At the tail of a terminal tractor, a drawbar eye pulls with up to 78 kN, and two of these parts, one under each frame rail, carry that pull up into the rails. Measured from the corner where the rail's underside meets the front face of the upright rear plate, the horizontal drawbar plate lies 155 to 180 mm down and reaches 150 mm forward; it butts against the part's inner side. An 8 mm lamp cable must cross the part 50 mm forward and 60 mm down. The vehicle works outdoors in salt air, and 60 are needed a year.

Each part takes half the pull, 39 kN, about 167 mm below the rail. That is a moment of 6.5 kNm at the rail, so the part should be long at the top and may be shorter at the foot.

A flat 12.7 mm plate in S355, laser-cut, does this without a fold. It is welded to rail, rear plate and drawbar plate, and galvanised with them. Its top edge is 300 mm long: 6.5 kNm on 12.7 × 300²/6 gives about 34 MPa. From there the front edge slopes back to a foot 170 mm long, where little moment is left. The foot ends 220 mm down, 40 mm below the drawbar plate, which leaves room for a weld on the plate's underside.

A 40 mm hole lets the lamp cable through with room for its plug end. It sits near the rear plate, which stiffens that edge.

The part in FreeCAD (millimetres):

```python
"""Rear gusset.

X points to the vehicle's left, Y to the rear, Z up; the rail's underside meets the rear plate's front face at Y 4100, Z 620.
"""

import FreeCAD as App
import Part
from FreeCAD import Vector

T13 = 12.7
RAIL_LOW = 620
TAIL_Y = 4100
GUSSET_Y = 3800

# takes the drawbar's pull up into the rail
points = [
    (GUSSET_Y, RAIL_LOW), (GUSSET_Y, RAIL_LOW - 12), (TAIL_Y - 170, 400), (TAIL_Y, 400), (TAIL_Y, RAIL_LOW),
]
outline = Part.makePolygon([Vector(0, y, z) for y, z in points + points[:1]])
gusset = Part.Face(outline).extrude(Vector(T13, 0, 0))

corner = Vector(T13 / 2, TAIL_Y - 170, 400)
gusset = gusset.makeFillet(40, [e for e in gusset.Edges if e.CenterOfMass.distanceToPoint(corner) < 0.01])

hole = Part.makeCylinder(40 / 2, T13 + 2, Vector(-1, TAIL_Y - 50, 560), Vector(1, 0, 0))  # cable way

result = gusset.cut(hole)
Part.show(result)
```
